Please design the lug that holds the lower end of a lifting cylinder on a scissor frame. Everything is measured from the axis of the cylinder's pin, which is 49.92 mm in diameter. A square cross tube lies behind it: its front face is 50 mm away, and the flat part of that face runs from 11 mm below the axis to 81 mm above. The cylinder's eye is 90 mm across and 64 mm wide, between two lugs 68 mm apart.

The cylinder only pushes, towards the tube and 17 to 28 degrees downward, with up to 67 kN on each lug. The pin's keeper uses two M8 screws, 31 mm out along a line that rises 55 degrees towards the tube, and 19 mm to either side of it. Quantity: 24 a year.

The push runs into the tube, so a plain gusset butted against its front face is enough; nothing needs to wrap round. I use the whole flat of that face, 92 mm, and keep the weld off the tube's rounded corners. From there the outline closes on a 45 mm radius round the pin, the same as the cylinder's eye.

The pin lies 35 mm below the middle of the weld, and that decides the thickness. At 28 degrees the push gives 59 kN of thrust and about 3.6 kN m of bending at the face. On 92 x 25 mm this makes 26 + 103 = about 130 MPa, which suits S355. But that counts on a weld through the whole thickness, and a square edge would take only fillets. The eye and the 22 mm wide keeper both end 5 to 6 mm from the tube, so the legs could be 5 mm at most: 7 mm of throat in all, and about 460 MPa, which fails. So the 92 mm edge has a 45 degree bevel, 12 mm deep, from both faces. It is welded right through, and the weld is dressed flush from 5 mm off the tube onward. The M8 holes are drilled and tapped after that, as one of them ends only 13 mm from the tube. The eye is bored after the weld too, in one line through both lugs, as the weld pulls them and the pin has only 0.08 mm of play. Pressure in the eye is 54 MPa.

I cut it from 25 mm plate with the eye undersize, and bevel the 92 mm edge. The eye's 50 mm bore and the two M8 holes follow once it is welded on. The M8 holes lie towards the tube, where the gusset widens. The model below shows the bevels without their weld, and the eye and the M8 holes at full size, without threads.

The part in FreeCAD (millimetres):

```python
"""Foot lug."""

import math
import FreeCAD as App
import Part
from FreeCAD import Vector

SIDES = (-1, 1)
LUG_T = 25
BEVEL = 12  # from each face; a nose of 1 is left between them
MAIN_TUBE = (140, 140, 12)
FOOT_TUBE_AT = 770
CYLINDER_FOOT = (650, -35)
EYE_D = 90
EYE_PIN = 50
EYE_KEEPER_SCREWS = (31, 19)
FOOT_KEEPER_ANGLE = 55
TUBE_FLAT = MAIN_TUBE[0] / 2 - 2 * MAIN_TUBE[2]


def swung(point, angle):
    """A point of a plane, turned about its origin."""
    turn = math.radians(angle)
    return point[0] * math.cos(turn) - point[1] * math.sin(turn), point[0] * math.sin(turn) + point[1] * math.cos(turn)


def keeper_screws(angle, screws):
    return [swung((screws[0], s * screws[1]), angle) for s in SIDES]


def holes(points, d):
    return [Part.makeCylinder(d / 2, LUG_T + 2, Vector(x, y, -LUG_T / 2 - 1)) for x, y in points]


def outline(*stations):
    """The outline that runs anticlockwise round circles (u, v, r) and through corners (u, v)."""
    rounds = [(Vector(s[0], s[1], 0), s[2] if len(s) > 2 else 0) for s in stations]
    pairs = list(zip(rounds, rounds[1:] + rounds[:1]))
    normals = [math.degrees(math.atan2((b - a).y, (b - a).x) - math.acos((ra - rb) / (b - a).Length)) for (a, ra), (b, rb) in pairs]

    def at(centre, r, angle):
        return centre + Vector(*swung((r, 0), angle), 0)

    edges = []
    for k, ((a, ra), (b, rb)) in enumerate(pairs):
        if ra:
            start, sweep = normals[k - 1], (normals[k] - normals[k - 1]) % 360
            edges.append(Part.Arc(at(a, ra, start), at(a, ra, start + sweep / 2), at(a, ra, start + sweep)).toShape())
        edges.append(Part.LineSegment(at(a, ra, normals[k]), at(b, rb, normals[k])).toShape())
    return Part.Face(Part.Wire(edges))


face, v = FOOT_TUBE_AT - MAIN_TUBE[0] / 2 - CYLINDER_FOOT[0], CYLINDER_FOOT[1]
profile = outline((face, -TUBE_FLAT - v), (face, TUBE_FLAT - v), (0, 0, EYE_D / 2))
profile.translate(Vector(0, 0, -LUG_T / 2))
lug = profile.extrude(Vector(0, 0, LUG_T))
bores = holes([(0, 0)], EYE_PIN)  # bored through both lugs once they are welded on
bores += holes(keeper_screws(FOOT_KEEPER_ANGLE, EYE_KEEPER_SCREWS), 8)  # M8, drilled and tapped after welding
for bore in bores:
    lug = lug.cut(bore)

# the edge on the tube is welded right through
tube_edges = [
    e for e in lug.Edges
    if abs(e.CenterOfMass.x - face) < 1e-3 and abs(abs(e.CenterOfMass.z) - LUG_T / 2) < 1e-3
]
lug = lug.makeChamfer(BEVEL, tube_edges)

result = lug
Part.show(result)
```
